A robot's upper arm swings in a fork. A reducer in the left ear drives it and sets the axis. This part closes the right ear, supports the arm there and lets the cables through.

Distances run along the axis from the fork's middle.
- Ear: 122 mm bore from 74.5 to 84; flat outer seat at 84, 144 mm across; four M5 threads on 132 mm, at 45° to the vertical.
- Ball bearing 95 × 120 × 13 between 60 and 73. Its inner ring sits on this part, and its outer ring floats in the arm.
- A plastic cable liner, 84.1 mm outside, is pressed in.
- A cable clamp is held on the outer face by one M4, 54 mm below the axis.
- The part must line up with the reducer opposite during assembly.
- Radial load 2 kN, from the base drive's peak torque.
- 100 a year.

Bearing and liner leave a wall of 5.5 mm. At the nose's root, 2 kN on a 6.5 mm lever gives less than 1 MPa, so aluminium is ample. I turn the part from 6061-T6 tube, which saves boring out 84 mm.

The nose is 95.02 mm for a light press in the bearing. A 99 mm shoulder at 73 mm locates the inner ring. A flange of 142 by 8 mm lies on the ear and takes four M5 screws in 5.5 mm holes.

The reducer already fixes the axis, and a tight spigot would fight it. Mine is 121.88 mm in the 122 bore. The journal finds its place through the bearing, and then the screws hold it by friction.

Nose, spigot and flange seat are cut in one chucking, so they run true to each other. The clamp's M4 thread goes right through flange and spigot, 13 mm of metal.

The model, in CadQuery:

```python
"""J2 journal."""

import cadquery as cq

CLEAR = {3: 3.4, 4: 4.5, 5: 5.5, 6: 6.6, 8: 9.0, 10: 11.0, 12: 13.5}  # ISO 273 medium
LEAD = 0.5  # lead-in chamfer of every pilot and seat
JOURNAL_PLAY = 0.12  # lets a journal line up with the reducer opposite before it is screwed down

# Sealed strain-wave unit
case_d, case_circle, case_screw = 142, 132, 5
spigot_d, unit_spigot = 122, 3

# A barrel between two ears; half widths are measured from the middle plane.
barrel, seat = 73, 84
inner, width = 95, 13  # bearing 6819
journal_bore, journal_flange = 84, 8
CLAMP_R = 54  # below the axis, on the journal


def journal_profile():
    """(radius, height) round the journal: the flange lies on z = 0, spigot and nose point to -z."""
    bore, nose, spigot, rim = journal_bore / 2, (inner + 0.02) / 2, (spigot_d - JOURNAL_PLAY) / 2, case_d / 2
    collar, end = barrel - seat, barrel - seat - width
    outside = [(nose - LEAD, end), (nose, end + LEAD), (nose, collar), (nose + 2, collar), (nose + 2, -unit_spigot - 2), (spigot - LEAD, -unit_spigot - 2),
               (spigot, -unit_spigot - 2 + LEAD), (spigot, 0), (rim, 0), (rim, journal_flange)]
    return outside, [(bore + 1.5, journal_flange), (bore, journal_flange - 1.5), (bore, end + 1), (bore + 1, end)]


outside, inside = journal_profile()
journal = (
    cq.Workplane("XZ")
    .polyline(outside + inside)
    .close()
    .revolve(360, (0, 0, 0), (0, 1, 0))
    .faces(">Z")
    .workplane(origin=(0, 0, 0))
    .polarArray(case_circle / 2, 45, 360, 4)
    .hole(CLEAR[case_screw])
)

# Threads at their major diameter
journal = (
    journal.faces(">Z")
    .workplane(origin=(0, 0, 0))
    .pushPoints([(0, -CLAMP_R)])
    .hole(4)
)

result = journal
```
